Needed 30,000 times a year, this cover closes the gear room of a small servo and carries its mounting ears. Take heights from the joint with the plate below (20.2 x 40.3 mm) and y from the case centre. A 10 x 3 mm bearing at y 10.2 starts 9.85 mm up and takes 190 N. Two 3.5 x 1.6 mm bushes at y -0.2 and -9.2 start 9.7 mm up, and their pins end at 11.6 mm. All three must sit within 0.03 mm of two 2 mm dowels at (±8.1, 3.7). A 13.8 mm wheel turns at y -0.2, from 7.15 to 9.35 mm, a 14.8 mm one at y -9.2, from 1.1 to 2.5 mm, and a 16.9 mm one at y 10.2, from 3.1 to 6.7 mm. The shaft of the last, 6 mm in the bearing, comes out at the top. The plate's lip, 17.5 x 37.6 mm and cut away round screws and dowels, stands 1 mm up inside the cover. A 2 mm stop pin, circling the bearing axis at 5.7 mm radius and reaching 8.7 mm up, must be halted 100° either side of +y against 172 N. Screws of 2 mm come from below at (±7.75, ±17.75) and reach 6.3 mm up. The mount meets the ears 1.7 mm up, with 4.3 mm grommets on 48 x 10 mm.

The roof, ears, bosses and stops come out of one mould in PA6-GF30. Joint face, dowel holes, bearing seat and bush seats are moulded with stock and milled together, since the mould can't place them to 0.03 mm.

The bearing seat is 9.98 mm, a light press. Outside, the cover follows what lies beneath: a 14.4 mm boss over the bearing, a tapered hump over the two bushes, and a shallow roof falling to both ends. That keeps the main walls near 1.2 mm.

Two lugs, 3 mm wide, end a curved track for the stop pin and are cored beside the wall against sink. The screw holes are 1.6 mm, so that 2 mm screws form their own thread. The ears are 2.4 mm thick with one sloping rib each, and their slots narrow behind the mouth to keep the grommets in.

The model, in CadQuery:

```python
"""Top cover. z counts from the servo's base: the joint with the plate below, here called the deck, lies at Z_COVER, 23.4 up."""

import math
import cadquery as cq

CASE_W, CASE_L, CASE_H = 20.2, 40.3, 37.2
CASE_R = 0.8
WALL = 1.2
DRAFT = 1
Z_DECK = 20.4
Z_COVER = 23.4
INNER_W, INNER_L = CASE_W - 2 * WALL, CASE_L - 2 * WALL
LIP_H = 1.0
COVER_PLAY = 0.15  # round the deck's upper lip, which only keeps dust out
DOWEL_X = 8.1
DOWEL_Y = 3.7
DOWEL_BOSS_R = 1.7
DOWEL_PLACES = [(side * DOWEL_X, DOWEL_Y) for side in (-1, 1)]
SCREW_X, SCREW_Y = 7.75, 17.75
SCREW_D = 2.0
SCREW_PILOT = 1.6
SCREW_BOSS_R = 2.0
SCREW_PLACES = [(sx * SCREW_X, sy * SCREW_Y) for sx in (-1, 1) for sy in (-1, 1)]


class Gear:
    def __init__(self, module, teeth, shift, z, face, thin):
        self.module, self.teeth, self.shift = module, teeth, shift
        self.z, self.face, self.thin = z, face, thin


COAT, PLATING = 0.025, 0.003  # hard anodising, half of which grows on each flank of the wheels; nickel on the output gear
PINION_A = Gear(0.3, 12, 0.4, 24.1, 1.95, 0.015)
WHEEL_B = Gear(0.3, 48, -0.4, 24.5, 1.4, 0.025 + COAT)
PINION_B = Gear(0.3, 15, 0.45, 30.1, 2.85, 0.01)
WHEEL_C = Gear(0.3, 45, -0.45, 30.55, 2.2, 0.02 + COAT)
PINION_C = Gear(0.4, 11, 0.36, 26.35, 4.2, 0.01)
OUTPUT = Gear(0.4, 41, -0.36, 26.5, 3.6, 0.01 + 2 * PLATING)
END_PLAY = 0.15  # of each gear and of the output
PIN_BORE = 2.01
LEAD_IN, BREAK = 0.3, 0.1
LEAD_SLOPE = 0.1  # what the lead-in of a dowel's hole adds to its radius


def centres(pinion, wheel):
    return pinion.module * (pinion.teeth + wheel.teeth) / 2


def tip_d(gear):
    return gear.module * (gear.teeth + 2 + 2 * gear.shift)


def top(gear):
    return gear.z + gear.face


Y_OUT = 10.2
Y_MID = Y_OUT - centres(PINION_C, OUTPUT)
Y_POST = Y_MID - centres(PINION_A, WHEEL_B)
TRAVEL = 100  # degrees each way to the stops; the signal asks for 80 at most
Z_SHOULDER = 33.1
BEARING_D = 10.0
BEARING_W = 3.0
Z_UPPER = Z_SHOULDER + END_PLAY
UPPER_SEAT = BEARING_D - 0.02
STOP_D = 2.0
Z_EAVE, Z_RIDGE = 32.2, 34.6
EDGE_R, RIDGE_R = 0.4, 10.0
Z_EAR, EAR_T, EAR_W, EAR_SPAN, EAR_R = 25.1, 2.4, 20.0, 54.0, 2.0
MOUNT_X, MOUNT_Y, MOUNT_D, MOUNT_SLOT = 5.0, 24.0, 4.3, 2.4  # standard servo pattern, 48 x 10
MOUNT_FLARE = 8  # of each flank of the slots, toward their mouths
RIB_T, RIB_H = 1.2, 2.1
BOSS_D, BOSS_SLOPE, BOSS_FOOT_R = 14.4, 5, 0.6
GROOVE_IN, GROOVE_OUT, GROOVE_DEPTH = 8.7, 11.2, 0.15
SHAFT_HOLE = 6.3
Z_HUMP, HUMP_W, HUMP_R, HUMP_EDGE_R, HUMP_FOOT_R = 36.0, 14.2, 2.4, 0.5, 0.3
HUMP_END, HUMP_KNEE, HUMP_KNEE_R = -14.6, 4.6, 1.5  # y of its end, and of where its sides turn in toward the boss
HUMP_SIDE_SLOPE, HUMP_END_SLOPE = 21, 36
LABEL_W, LABEL_L, LABEL_R, LABEL_Y, LABEL_T = 12.2, 16.0, 1.3, -5.7, 0.1
TRACK_R, Z_TRACK, LUG_T, Z_LUG = 6.9, 32.6, 3.0, 30.6  # the stop pin's track and its two ends
GEAR_GAP = 0.25  # round the tips of the wheels
BUSH_D, BUSH_L, BUSH_BOSS_D, BUSH_PROUD = 3.5, 1.6, 6.0, 0.1  # reamed to the pins' own size, a push fit without play
Z_TOP_BUSH = top(PINION_B) + END_PLAY
Z_CEILING = Z_TOP_BUSH + BUSH_PROUD
PIN_ROOM_D, PIN_ROOM_H, DOWEL_DEPTH = 2.4, 0.45, 4.5  # beyond the bushes, and the dowels' holes


def level(z):
    return cq.Workplane("XY", origin=(0, 0, z))


def slope(degrees):
    return math.tan(math.radians(degrees))


def rounded(width, length, radius):
    return cq.Sketch().rect(width, length).vertices().fillet(radius)


def cylinder(radius, height, x, y, z):
    return cq.Workplane("XY", origin=(x, y, z)).circle(radius).extrude(height)


def cone(bottom, tip, height, x, y, z):
    return cq.Workplane(obj=cq.Solid.makeCone(bottom, tip, height, cq.Vector(x, y, z)))


def corners(z, radius):
    """The case's four corners, out from a circle of this radius round each screw."""
    places = [(x + math.copysign(radius, x), y + math.copysign(radius, y)) for x, y in SCREW_PLACES]
    return level(z).pushPoints(places).placeSketch(rounded(4 * radius, 4 * radius, radius))


def dowel_bosses(z, radius):
    """Round each dowel, and from there out through the side wall."""
    places = [(x + math.copysign(radius, x), y) for x, y in DOWEL_PLACES]
    return level(z).pushPoints(places).slot2D(4 * radius, 2 * radius)


def roof(drop=0):
    """All that lies under the top cover's shoulder, which falls from the output to both ends."""
    ridge, over = Z_RIDGE - drop, 1.1
    eaves = [(Y_OUT + (end * CASE_L / 2 - Y_OUT) * over, ridge - (Z_RIDGE - Z_EAVE) * over) for end in (1, -1)]
    return (
        cq.Workplane("YZ", origin=(-CASE_W, 0, 0))
        .polyline([(eaves[1][0], Z_DECK), (eaves[0][0], Z_DECK), eaves[0], (Y_OUT, ridge), eaves[1]])
        .close()
        .extrude(2 * CASE_W)
        .edges(">Z")
        .fillet(RIDGE_R - drop)
    )


def hump(wall=0):
    """The tapered hump over gears B and C, or the room that lies a wall inside it."""
    sections = []
    for z in (Z_EAVE - wall - 0.5, Z_HUMP - wall):
        side = (Z_HUMP - z) * slope(HUMP_SIDE_SLOPE) - wall / math.cos(math.radians(HUMP_SIDE_SLOPE))
        end = HUMP_END - (Z_HUMP - z) * slope(HUMP_END_SLOPE) + wall / math.cos(math.radians(HUMP_END_SLOPE))
        half, knee = HUMP_W / 2 + side, HUMP_KNEE + side / 4
        points = [(-half, end), (half, end), (half, knee), (half / 2, Y_OUT), (-half / 2, Y_OUT), (-half, knee)]
        plan = cq.Wire.makePolygon([cq.Vector(x, y, z) for x, y in points], close=True)
        plan = plan.fillet2D(HUMP_R + side, [v for v in plan.Vertices() if abs(v.Center().y - end) < 0.01])
        plan = plan.fillet2D(HUMP_KNEE_R + side, [v for v in plan.Vertices() if abs(v.Center().y - knee) < 0.01])
        sections.append(plan)
    body = cq.Workplane(obj=cq.Solid.makeLoft(sections, True))
    if not wall:
        body = body.edges(">Z").fillet(HUMP_EDGE_R)
    return body


def gear_room():
    """The hollow of the top cover."""
    room = (
        level(Z_COVER + LIP_H + 0.1)
        .rect(INNER_W, INNER_L)
        .extrude(Z_RIDGE - Z_COVER, taper=DRAFT * 0.6)
        .cut(corners(Z_RIDGE, SCREW_BOSS_R + 0.1).extrude(Z_COVER - Z_RIDGE, taper=DRAFT * 0.6))
        .intersect(roof(WALL))
    )
    lip = (  # takes the deck's lip
        level(Z_COVER)
        .rect(INNER_W, INNER_L)
        .extrude(LIP_H + 0.1)
        .cut(corners(Z_COVER, SCREW_BOSS_R - COVER_PLAY).extrude(LIP_H + 0.1))
    )
    room = room.union(lip).union(hump(WALL))
    room = room.cut(dowel_bosses(Z_COVER, DOWEL_BOSS_R - 0.05).extrude(Z_RIDGE - Z_COVER, taper=-DRAFT * 0.6))
    room = room.union(cylinder(TRACK_R, Z_TRACK - Z_LUG, 0, Y_OUT, Z_LUG))  # the stop pin's track

    housings = (  # housings of the upper bearing and the two bushes
        level(Z_CEILING)
        .moveTo(0, Y_OUT)
        .circle(BEARING_D / 2 + 1.5 * WALL)
        .extrude(CASE_H - Z_CEILING)
        .union(cylinder(BUSH_BOSS_D / 2, CASE_H - Z_CEILING, 0, Y_MID, Z_CEILING))
        .union(cylinder(BUSH_BOSS_D / 2, CASE_H - Z_CEILING, 0, Y_POST, Z_CEILING))
        .union(level(Z_CEILING).center(0, (Y_OUT + Y_POST) / 2).rect(WALL, Y_OUT - Y_POST).extrude(CASE_H - Z_CEILING))
    )
    room = room.cut(housings)
    room = room.union(cylinder(tip_d(WHEEL_C) / 2 + GEAR_GAP, Z_CEILING - Z_LUG, 0, Y_MID, Z_LUG))

    for side in (-1, 1):  # the lugs that end the track
        lug = (
            cq.Workplane("XY", origin=(0, Y_OUT, Z_LUG))
            .transformed(rotate=(0, 0, 90 - side * TRAVEL))
            .center(BEARING_D / 2 + 0.05, -side * (STOP_D + LUG_T) / 2)
            .rect(CASE_W / 3, LUG_T, centered=(False, True))
            .moveTo(LUG_T - WALL / 3, 0)  # cored beside the wall, against sink
            .circle(LUG_T / 5)
            .extrude(Z_HUMP - Z_LUG)
        )
        room = room.cut(lug.cut(cylinder(tip_d(WHEEL_C) / 2 + GEAR_GAP, Z_HUMP - Z_LUG, 0, Y_MID, Z_LUG)))

    room = (
        room.union(cone(UPPER_SEAT / 2 + LEAD_IN, UPPER_SEAT / 2, Z_UPPER - Z_TRACK + LEAD_IN, 0, Y_OUT, Z_TRACK))
        .union(cylinder(UPPER_SEAT / 2, BEARING_W, 0, Y_OUT, Z_UPPER))
        .union(cylinder(GROOVE_IN / 2 - 0.2, BEARING_W + 0.15, 0, Y_OUT, Z_UPPER))
        .union(cylinder(SHAFT_HOLE / 2, CASE_H - Z_UPPER, 0, Y_OUT, Z_UPPER))
    )
    for y in (Y_MID, Y_POST):
        room = room.union(cylinder(BUSH_D / 2, BUSH_L, 0, y, Z_TOP_BUSH))
        room = room.union(cylinder(PIN_ROOM_D / 2, BUSH_L + PIN_ROOM_H, 0, y, Z_TOP_BUSH))
    for x, y in DOWEL_PLACES:
        room = room.union(cylinder(PIN_BORE / 2, DOWEL_DEPTH, x, y, Z_COVER))
        room = room.union(cone(SCREW_PILOT / 2, SCREW_PILOT / 2 - 0.15, Z_TRACK - Z_COVER, x, y, Z_COVER))  # cored on, against sink
        room = room.union(cone(PIN_BORE / 2 + LEAD_SLOPE, PIN_BORE / 2, LEAD_IN, x, y, Z_COVER))
    for x, y in SCREW_PLACES:
        room = room.union(cylinder(SCREW_PILOT / 2, Z_EAVE - 1 - Z_COVER, x, y, Z_COVER))
        room = room.union(cone(SCREW_D / 2 + BREAK, SCREW_PILOT / 2, 0.5, x, y, Z_COVER))
    return room


def ears():
    """Both mounting ears with their open holes, and the rib on each."""
    pair = level(Z_EAR).placeSketch(rounded(EAR_W, EAR_SPAN, EAR_R)).extrude(EAR_T)
    pair = pair.cut(level(Z_EAR).rarray(2 * MOUNT_X, 2 * MOUNT_Y, 2, 2).circle(MOUNT_D / 2).extrude(EAR_T))
    reach = EAR_SPAN / 2 - MOUNT_Y
    mouth = (MOUNT_SLOT + reach * slope(MOUNT_FLARE)) / 2
    neck = mouth - reach * slope(MOUNT_FLARE)
    for x in (-MOUNT_X, MOUNT_X):
        for end in (-1, 1):
            slot = (
                level(Z_EAR)
                .polyline(
                    [
                        (x - mouth, end * EAR_SPAN / 2),
                        (x + mouth, end * EAR_SPAN / 2),
                        (x + neck, end * MOUNT_Y),
                        (x - neck, end * MOUNT_Y),
                    ]
                )
                .close()
                .extrude(EAR_T)
            )
            pair = pair.cut(slot)
    pair = (
        pair.edges("|Z")
        .filter(lambda e: abs(e.Center().y) > MOUNT_Y + 1 and abs(abs(e.Center().x) - MOUNT_X) < MOUNT_SLOT)
        .fillet(EDGE_R)
    )
    pair = pair.faces(">Z").edges().fillet(EDGE_R / 2)
    pair = pair.cut(level(0).rect(CASE_W, CASE_L - CASE_R * 1.5).extrude(Z_HUMP))
    rib = (
        cq.Workplane("YZ", origin=(-RIB_T / 2, 0, Z_EAR + EAR_T))
        .polyline([(-EAR_SPAN / 2 + 0.2, 0), (EAR_SPAN / 2 - 0.2, 0), (CASE_L / 2 - 0.2, RIB_H), (-CASE_L / 2 + 0.2, RIB_H)])
        .close()
        .extrude(RIB_T)
    )
    return pair.union(rib)


def join(body, other, radius):
    """Both in one, with a fillet all along the line where they meet."""

    def on_both(edge):
        middle = cq.Vertex.makeVertex(*edge.positionAt(0.5).toTuple())
        return middle.distance(body.val()) < 0.001 and middle.distance(other.val()) < 0.001

    return body.union(other).edges().filter(on_both).fillet(radius)


room, shoulder, crown, pair = gear_room(), roof(), hump(), ears()
outline = rounded(CASE_W, CASE_L, CASE_R)
cover = (
    level(Z_EAR)
    .placeSketch(outline)
    .extrude(Z_HUMP - Z_EAR, taper=DRAFT * 0.6)
    .intersect(shoulder)
    .edges()
    .filter(lambda e: e.Center().z > Z_EAVE - 0.1 and math.hypot(e.Center().x, e.Center().y - Y_OUT) > BOSS_D / 2)
    .fillet(EDGE_R)
    .union(level(Z_COVER).placeSketch(outline).extrude(Z_EAR - Z_COVER))
)
boss = cone(BOSS_D / 2 + (CASE_H - Z_EAVE) * slope(BOSS_SLOPE), BOSS_D / 2, CASE_H - Z_EAVE, 0, Y_OUT, Z_EAVE)
cover = join(cover, boss, BOSS_FOOT_R)
cover = join(cover, crown, HUMP_FOOT_R)
cover = cover.edges(">Z").fillet(EDGE_R / 2)

groove = level(CASE_H).center(0, Y_OUT).circle(GROOVE_OUT / 2).circle(GROOVE_IN / 2).extrude(-GROOVE_DEPTH)
label = level(Z_HUMP).center(0, LABEL_Y).placeSketch(rounded(LABEL_W + 0.2, LABEL_L + 0.2, LABEL_R + 0.1)).extrude(-LABEL_T)
cover = cover.cut(groove).cut(label).union(pair).cut(room)

result = cover
```
